Magnet body of a spring-closed 24 V holding brake. It must pull the armature off against the springs. Heights from the mounting deck; angles about the shaft.

- Deck: ribs bored to 72 mm centre the body; three M4 x 35 screws on a 62 mm circle at 30, 150 and 270 degrees. A 3 mm bearing retainer, with a notch 10 mm wide round each of these screws, covers the rest of the deck to 3.2 mm and must not be touched.
- Shaft: 26 mm, turning.
- Armature: flat, its face at 26.9 mm when closed, 0.2 mm off the poles. Notches 8 mm wide in its rim clear the heads of the M4 screws, which stand on the pole face.
- Coil on its spool: 39.5 mm inside, 53.1 outside, 17 long; 415 ampere-turns when hot. A 6.5 mm wide header, on a tongue 7 mm wide, leaves radially at 90 degrees.
- Six springs, 5 mm across, 43 N each at 14.2 mm length.
- Three spacers on a 62 mm circle from 110 degrees, with 4.9 x 3.5 mm spigots and M3 screws.
- 20,000 a year.

The springs push with 256 N, so the iron has to carry enough flux to beat that with a hot coil. The body is a pot pressed from soft-magnetic iron powder and sintered. That forms the ring-shaped coil room, the header's slot and the feet in one stroke, where turning a solid bar would waste about half of it.

The inner pole is 5.6 mm thick, 590 mm² of face. The floor is 5.5 mm, which gives 680 mm² where the flux turns, so it doesn't choke the pole. The outer ring is 9.2 mm wide because it also houses the springs, in 5.5 mm holes 14 mm deep; the 0.2 mm gap makes up their length.

Three feet 3.7 mm high lift the body 0.5 mm clear of the retainer, and the M4 screws run through them. Feet and pole faces are ground parallel, since the air gap is only 0.2 mm. Spring holes, the 5 mm spacer seats and the M3 threads are drilled afterwards.

The model, in CadQuery:

```python
"""Brake body. The magnet's pot, pressed from low-carbon iron powder.

z = 0 is the pot's underside, 3.7 mm above the deck on which its feet stand.
"""

import math
import cadquery as cq

POCKET_ANGLE = 30
BRAKE_D, BRAKE_BORE, BRAKE_BOLT_R, BRAKE_PLAY = 72, 28, 31, 0.2
BRAKE_R = (BRAKE_D - BRAKE_PLAY) / 2
FOOT_H = 3.7
FOOT_W = 9
BRAKE_BODY_T = 23
WINDOW_IN, WINDOW_OUT, WINDOW_DEPTH, HEADER_SLOT_W = 19.6, 26.7, 17.5, 7.5
SPRINGS = 6
SPRING_HOLE = 5.5
SPRING_DEPTH = 14
SPRING_R = (WINDOW_OUT + BRAKE_R) / 2
SPACER_SEAT_D = 5
SPACER_SEAT_DEPTH = 4.5
BRAKE_SCREW_ANGLE = POCKET_ANGLE
SPACER_ANGLE = 110
SPRING_ANGLE = 10
PITCH = {3: 0.5, 4: 0.7, 5: 0.8, 6: 1}
CLEARANCE = {3: 3.4, 4: 4.5, 5: 5.5}
SPACER_THREAD = 13


def tan(angle):
    return math.tan(math.radians(angle))


def drill_depth(d, thread):
    return thread + 3 * PITCH[d]


def spacer_hole(d, thread):
    """A seat and a tapped hole that run down from z = 0 and end in the drill's point."""
    core, depth = (d - PITCH[d]) / 2, drill_depth(d, thread)
    seat = SPACER_SEAT_D / 2
    return (
        cq.Workplane("XZ")
        .polyline([
            (0, 0),
            (seat, 0),
            (seat, -SPACER_SEAT_DEPTH),
            (d / 2, -SPACER_SEAT_DEPTH - (seat - d / 2) / tan(70)),
            (d / 2, -thread),
            (core, -thread),
            (core, -depth),
            (0, -depth - core / tan(70)),
        ])
        .close()
        .revolve(360, (0, 0), (0, 1))
    )


def brake_feet():
    return (
        cq.Workplane("XY")
        .polarArray(BRAKE_BOLT_R + FOOT_W / 2, BRAKE_SCREW_ANGLE, 360, 3)
        .slot2D(2 * FOOT_W, FOOT_W)
        .extrude(-FOOT_H)
        .intersect(cq.Workplane("XY").circle(BRAKE_R).extrude(-FOOT_H))
    )


def brake_window():
    """The coil's room, and the slot down which its header slides."""
    return (
        cq.Workplane("XY", origin=(0, 0, BRAKE_BODY_T))
        .circle(WINDOW_OUT)
        .extrude(-WINDOW_DEPTH)
        .moveTo(0, BRAKE_D / 2)
        .rect(HEADER_SLOT_W, BRAKE_D)
        .extrude(-WINDOW_DEPTH)
        .moveTo(0, 0)
        .circle(WINDOW_IN)
        .cutBlind(-WINDOW_DEPTH)
    )


spacer = spacer_hole(3, SPACER_THREAD).val()

result = (
    cq.Workplane("XY")
    .circle(BRAKE_R)
    .circle(BRAKE_BORE / 2)
    .extrude(BRAKE_BODY_T)
    .union(brake_feet())
    .cut(brake_window())
    .faces(">Z")
    .workplane(origin=(0, 0, BRAKE_BODY_T))
    .polarArray(BRAKE_BOLT_R, BRAKE_SCREW_ANGLE, 360, 3)
    .circle(CLEARANCE[4] / 2)
    .cutThruAll()
    .polarArray(SPRING_R, SPRING_ANGLE, 360, SPRINGS)
    .circle(SPRING_HOLE / 2)
    .cutBlind(-SPRING_DEPTH)
    .polarArray(BRAKE_BOLT_R, SPACER_ANGLE, 360, 3)
    .eachpoint(lambda loc: spacer.moved(loc), True, combine="cut")
)
```
